A servo hangs by its top cover in a 41.5 x 20.6 mm tray cut-out, on four rubber bushes (4.5 mm holes, 10 mm apart across); 100,000 are needed a year. From the centre of the cover's joint face, x lengthwise, it meets a case 40.4 x 19.7 mm with a lip 38.2 x 17.5 x 0.7, a 10 x 2.5 mm bearing (x 10.3, underside 9.2) bringing 104 N, whose 6 mm shaft leaves upward to a horn seat from 12.8, two 1.5 mm gear pins (x -1, tip 9.6, under 80 N; x -10.6, tip 10.3), and four 2 mm screws, 36.4 x 15.7 mm apart, entering 4.9 mm. Gears reach 8.85 within 7.7 mm of the first pin (7.2 in a 7.4 mm dish round it) and within 2.92 mm of the second, and 5.6 elsewhere; the shaft's lug (3 wide, 7 long, height 5.6 to 8.5) must be stopped 100 degrees either side of +x under 0.59 N m.

The cover takes the bearing's load and hands it to the tray, so seat and mounting tabs are one injection moulding in PA6-GF30. Walls are about 1 mm. The tabs are 2.5 mm thick, with a sloping rib on each. Their holes lie 50.5 mm apart lengthwise and open outward through 2.6 mm slots.

The bearing's seat rises into a stepped boss that ends at 12.6, just under the horn. A relief keeps the cover off the inner ring.

Both pins end in blind sockets. The first pin brings 80 N, so its socket is 5 mm across and reaches down into the gear's dish, where it holds 2.25 mm of pin. A rib braces it sideways.

Two posts hang 3.8 mm from the ceiling and overlap the lug by 2.3 mm in height. Their faces stand 1.5 mm off the lines at ±100 degrees, which is half the lug's width. The screws form their own threads in 1.7 mm pilots, 6.5 mm deep.

CAD program (build123d, mm):

```python
"""Top cover. Origin: the middle of the upper seam."""

import math
from collections import namedtuple
from build123d import *

LENGTH, WIDTH, HEIGHT, CORNER = 40.8, 20.1, 38, 1.2
DRAFT, FREE_DRAFT = 0.5, 1.5
EDGE = 0.3
FINE_EDGE = 0.15
COVER_WALL = 1
INSIDE_R = 0.4
LEAD_IN = 0.3
FINE_LEAD_IN = 0.2
PLAY = 0.1
END_FLOAT = 0.15
BASE, LOWER_SEAM, UPPER_SEAM, SHOULDER = 1, 4.4, 26.4, 35.1
BULGE_TOP = 36.8
FLAT_TOP = 37.4
BOSS_TOP = 38.5
CASE_TOP = BASE + HEIGHT
CEILING = FLAT_TOP - COVER_WALL
FLAT_END, FLAT_WIDTH, ROUND_D, BLEND_R, BULGE_X, BULGE_D = -14.2, 18, 19.4, 5, -10.1, 12.8
BOSS_D, CAP_D, SHAFT_HOLE = 13.6, 11.2, 6.3
LABEL_END, LABEL_RIM, LABEL_RIM_HEIGHT, LABEL_DEPTH = -1.8, 1, 0.25, 0.15
DIMPLE_X, DIMPLE_D, DIMPLE_DEPTH = 0.4, 1, 0.15
TAB_SPAN, TAB_WIDTH, TAB_THICKNESS, TAB_CORNER = 55, 18.4, 2.5, 1
MOUNT_PITCH, MOUNT_HOLE, MOUNT_SLOT = (50.5, 10), 4.5, 2.6
TAB_RIB_WIDTH, TAB_RIB_HEIGHT, TAB_RIB_END = 1.1, 1.5, 27
SCREW_PITCH = (36.4, 15.7)
PILOT = 1.7
PILOT_DEPTH = 6.5
COLUMN_R = 2
Mesh = namedtuple("Mesh", "module pinion wheel centres shift addenda backlash")
FIRST_MESH = Mesh(0.45, 8, 34, centres=9.6, shift=0.35, addenda=(0.9, 0.9), backlash=0.07)
OUTPUT_MESH = Mesh(0.7, 9, 23, centres=11.3, shift=0.1, addenda=(1.05, 0.7), backlash=0.04)
OUTPUT_X = 10.3
CENTRE_X = OUTPUT_X - OUTPUT_MESH.centres
OUTER_X = CENTRE_X - FIRST_MESH.centres
DECK_UNDER = 22
DECK_TOP = 23
PIN_D = 1.5
PIN_BOSS_D = 3.2
CENTRE_SOCKET_D = 5
SOCKET_RIB_HEIGHT = 0.7
CENTRE_PIN_LENGTH, OUTER_PIN_LENGTH, OUTER_PIN_FOOT = 14, 10, 26.7
FIRST_FACE, SECOND_FACE, OUTPUT_FACE, THIRD_FACE, WHEEL_GAP, WHEEL_ROOM = 1.2, 2, 4.8, 2.9, 0.35, 0.3
FIRST_LEVEL = DECK_TOP + WHEEL_ROOM
SECOND_LEVEL = FIRST_LEVEL + FIRST_FACE + WHEEL_GAP
OUTPUT_LEVEL = SECOND_LEVEL + SECOND_FACE + WHEEL_GAP  # the first and third pinions meet here, end to end
OUTPUT_TOP = OUTPUT_LEVEL + OUTPUT_FACE
THIRD_TOP = OUTPUT_TOP + WHEEL_GAP + THIRD_FACE  # and the end of the second pinion
THIRD_SEAT = 33.6
UPPER_BEARING, UPPER_BEARING_LEVEL = (6, 10, 2.5), THIRD_TOP + WHEEL_GAP
RELIEF_D = 8
RELIEF_DEPTH = 0.1
TRAVEL, OVERTRAVEL = 90, 10  # the pulse commands the first each way; the stops lie the second further
LUG_WIDTH = 3
STOP_WIDTH = 2.4
STOP_REACH = 5.3
STOP_HEIGHT = 3.8
STOP_ANGLE = TRAVEL + OVERTRAVEL
RIB = 0.9
UPRIGHT = (Align.CENTER, Align.CENTER, Align.MIN)
HANGING = (Align.CENTER, Align.CENTER, Align.MAX)
ONWARD = (Align.MIN, Align.CENTER)


def lean(height, angle=DRAFT):
    """How far a drafted wall leans over this height."""
    return height * math.tan(math.radians(angle))


def level(height, origin):
    """The plane at a level of the product, for a piece whose origin lies at another."""
    return Plane.XY.offset(height - origin)


def up(x, z, y=0):
    return Plane((x, y, z))


def case_section(plane, inset=0.0):
    """The outline of the case, so far inside its widest."""
    with BuildSketch(plane) as section:
        RectangleRounded(LENGTH - 2 * inset, WIDTH - 2 * inset, max(CORNER - inset, INSIDE_R))
    return section.sketch


def corner_blocks(plane, radius):
    """Four blocks that fill the corners from outside, each rounded about its screw."""
    size = WIDTH / 2
    with BuildSketch(plane) as blocks:
        with GridLocations(SCREW_PITCH[0] - 2 * radius + size, SCREW_PITCH[1] - 2 * radius + size, 2, 2):
            RectangleRounded(size, size, radius)
    return blocks.sketch


def room(plane, inset, depth):
    """The drafted hollow between the walls and the four screw columns, open at the plane."""
    with BuildPart() as hollow:
        with BuildSketch(plane):
            Rectangle(LENGTH - 2 * inset, WIDTH - 2 * inset)
        extrude(amount=depth, taper=DRAFT)
        fillet(hollow.faces().sort_by(Axis(plane.origin, plane.z_dir))[-1].edges(), INSIDE_R)
        extrude(corner_blocks(plane, COLUMN_R), amount=depth, taper=-DRAFT, mode=Mode.SUBTRACT)
    return hollow.part


def socket(plane, diameter, depth, lead_in=LEAD_IN, draft=0.0):
    """A round seat that runs along the plane's normal, with a lead-in at its mouth."""
    r = diameter / 2
    with BuildPart() as seat:
        with BuildSketch(Plane(plane.origin, x_dir=plane.x_dir, z_dir=-plane.y_dir)):
            Polygon((0, 0), (r + lead_in, 0), (r, lead_in), (r - lean(depth - lead_in, draft), depth), (0, depth), align=None)
        revolve(axis=Axis(plane.origin, plane.z_dir))
    return seat.part


SCREW_PLACES = [(i * SCREW_PITCH[0] / 2, j * SCREW_PITCH[1] / 2) for i in (-1, 1) for j in (-1, 1)]
UPPER_INSET = lean(UPPER_SEAM - LOWER_SEAM)

z = UPPER_SEAM
seam, sunk = level(z, z), SHOULDER - COVER_WALL / 2
rim_top, seat_mouth = FLAT_TOP + LABEL_RIM_HEIGHT, UPPER_BEARING_LEVEL + END_FLOAT
seat_top = seat_mouth + UPPER_BEARING[2]
with BuildPart() as cover:
    extrude(case_section(seam, UPPER_INSET), amount=SHOULDER - z, taper=DRAFT)
    fillet(cover.edges().group_by(Axis.Z)[-1], EDGE)

    # Raised flat that blends into the round about the shaft; its far end is a label field with a low rim
    with BuildPart() as flat:
        with BuildSketch(level(sunk, z)) as plan:
            with Locations((FLAT_END, 0)):
                Rectangle(OUTPUT_X - FLAT_END, FLAT_WIDTH, align=ONWARD)
            with Locations((OUTPUT_X, 0)):
                Circle(ROUND_D / 2)
            fillet(plan.vertices().group_by(Axis.X)[1], BLEND_R)
            fillet(plan.vertices().group_by(Axis.X)[0], EDGE)
        extrude(amount=rim_top - sunk, taper=FREE_DRAFT)
        with BuildSketch(level(FLAT_TOP, z)):
            with Locations((LABEL_END, 0)):
                Rectangle(LENGTH, WIDTH, align=ONWARD)
        extrude(amount=LABEL_RIM_HEIGHT, mode=Mode.SUBTRACT)
        with BuildSketch(level(rim_top, z)):
            with Locations((FLAT_END + LABEL_RIM, 0)):
                Rectangle(LABEL_END - FLAT_END, FLAT_WIDTH - 2 * LABEL_RIM, align=ONWARD)
        extrude(amount=-LABEL_DEPTH, mode=Mode.SUBTRACT)
        with Locations((DIMPLE_X, 0, FLAT_TOP - z)):
            Cone(DIMPLE_D / 2 - DIMPLE_DEPTH, DIMPLE_D / 2, DIMPLE_DEPTH, align=HANGING, mode=Mode.SUBTRACT)

    # Bulge over the second gear, and the two steps of the shaft's boss
    for x, diameter, foot, top in ((BULGE_X, BULGE_D, sunk, BULGE_TOP), (OUTPUT_X, BOSS_D, FLAT_TOP, BOSS_TOP), (OUTPUT_X, CAP_D, BOSS_TOP, CASE_TOP)):
        with BuildPart() as step:
            with Locations((x, 0, foot - z)):
                Cone(diameter / 2, diameter / 2 - lean(top - foot, FREE_DRAFT), top - foot, align=UPRIGHT)
            fillet(step.edges().group_by(Axis.Z)[-1], FINE_EDGE)

    # Tabs with their ribs and slotted holes
    with BuildPart() as tabs:
        with BuildSketch(seam):
            RectangleRounded(TAB_SPAN, TAB_WIDTH, TAB_CORNER)
        extrude(amount=TAB_THICKNESS, taper=FREE_DRAFT)
        fillet(tabs.edges().group_by(Axis.Z)[-1], FINE_EDGE)
        root, ridge = (LENGTH - COVER_WALL) / 2, TAB_THICKNESS + TAB_RIB_HEIGHT
        with BuildSketch(Plane.XZ):
            Polygon((-TAB_RIB_END, TAB_THICKNESS), (TAB_RIB_END, TAB_THICKNESS), (root, ridge), (-root, ridge), align=None)
        extrude(amount=TAB_RIB_WIDTH / 2, both=True)
        with BuildSketch(seam):
            with GridLocations(*MOUNT_PITCH, 2, 2):
                Circle(MOUNT_HOLE / 2)
            with GridLocations(MOUNT_PITCH[0] + MOUNT_HOLE, MOUNT_PITCH[1], 2, 2):
                Rectangle(MOUNT_HOLE, MOUNT_SLOT)
        extrude(amount=TAB_THICKNESS, mode=Mode.SUBTRACT)

    # Gear chamber
    add(room(seam, UPPER_INSET + COVER_WALL, SHOULDER - COVER_WALL - z), mode=Mode.SUBTRACT)
    with BuildPart(mode=Mode.SUBTRACT) as vault:
        foot = SHOULDER - 2 * COVER_WALL
        with BuildSketch(level(foot, z)):
            with Locations((FLAT_END + COVER_WALL, 0)):
                Rectangle(OUTPUT_X - FLAT_END - COVER_WALL, FLAT_WIDTH - 2 * COVER_WALL, align=ONWARD)
            with Locations((OUTPUT_X, 0)):
                Circle(ROUND_D / 2 - COVER_WALL - lean(CEILING - sunk, FREE_DRAFT))
        extrude(amount=CEILING - foot)
        fillet(vault.edges().group_by(Axis.Z)[-1], INSIDE_R)
        with Locations((BULGE_X, 0, foot - z)):
            Cylinder(BULGE_D / 2 - COVER_WALL, BULGE_TOP - COVER_WALL - foot, align=UPRIGHT)

    # Seat of the upper bearing, relieved over the inner ring
    with Locations((OUTPUT_X, 0, CEILING - z)):
        Cylinder(UPPER_BEARING[1] / 2 + COVER_WALL, CEILING - seat_mouth, align=HANGING)
    add(socket(up(OUTPUT_X, seat_mouth - z), UPPER_BEARING[1], UPPER_BEARING[2]), mode=Mode.SUBTRACT)
    with Locations((OUTPUT_X, 0, seat_top - z)):
        Cylinder(RELIEF_D / 2, RELIEF_DEPTH, align=UPRIGHT, mode=Mode.SUBTRACT)
        Cylinder(SHAFT_HOLE / 2, CASE_TOP - seat_top, align=UPRIGHT, mode=Mode.SUBTRACT)

    # Pin sockets, the centre one with a rib along its load; stop posts and screw pilots
    with Locations((CENTRE_X, 0, CEILING - z)):
        Box(RIB, FLAT_WIDTH - COVER_WALL, SOCKET_RIB_HEIGHT, align=HANGING)
    for x, diameter, gear, tip in ((CENTRE_X, CENTRE_SOCKET_D, THIRD_SEAT, DECK_UNDER + CENTRE_PIN_LENGTH), (OUTER_X, PIN_BOSS_D, THIRD_TOP, OUTER_PIN_FOOT + OUTER_PIN_LENGTH)):
        mouth = gear + END_FLOAT
        with Locations((x, 0, CEILING - z)):
            Cylinder(diameter / 2, CEILING - mouth, align=HANGING)
        add(socket(up(x, mouth - z), PIN_D, tip + PLAY - mouth, FINE_LEAD_IN), mode=Mode.SUBTRACT)
    with BuildSketch(level(CEILING, z)):
        with Locations(Pos(OUTPUT_X, 0) * Rot(Z=STOP_ANGLE) * Pos(STOP_REACH, (LUG_WIDTH + STOP_WIDTH) / 2)):
            Rectangle(STOP_REACH, STOP_WIDTH, align=ONWARD)
        mirror(about=Plane.XZ)
        Rectangle(LENGTH, FLAT_WIDTH - 2 * PLAY, mode=Mode.INTERSECT)
    extrude(amount=-STOP_HEIGHT, dir=(0, 0, 1))
    for x, y in SCREW_PLACES:
        add(socket(up(x, 0, y), PILOT, PILOT_DEPTH, FINE_LEAD_IN, DRAFT), mode=Mode.SUBTRACT)

result = cover.part
```
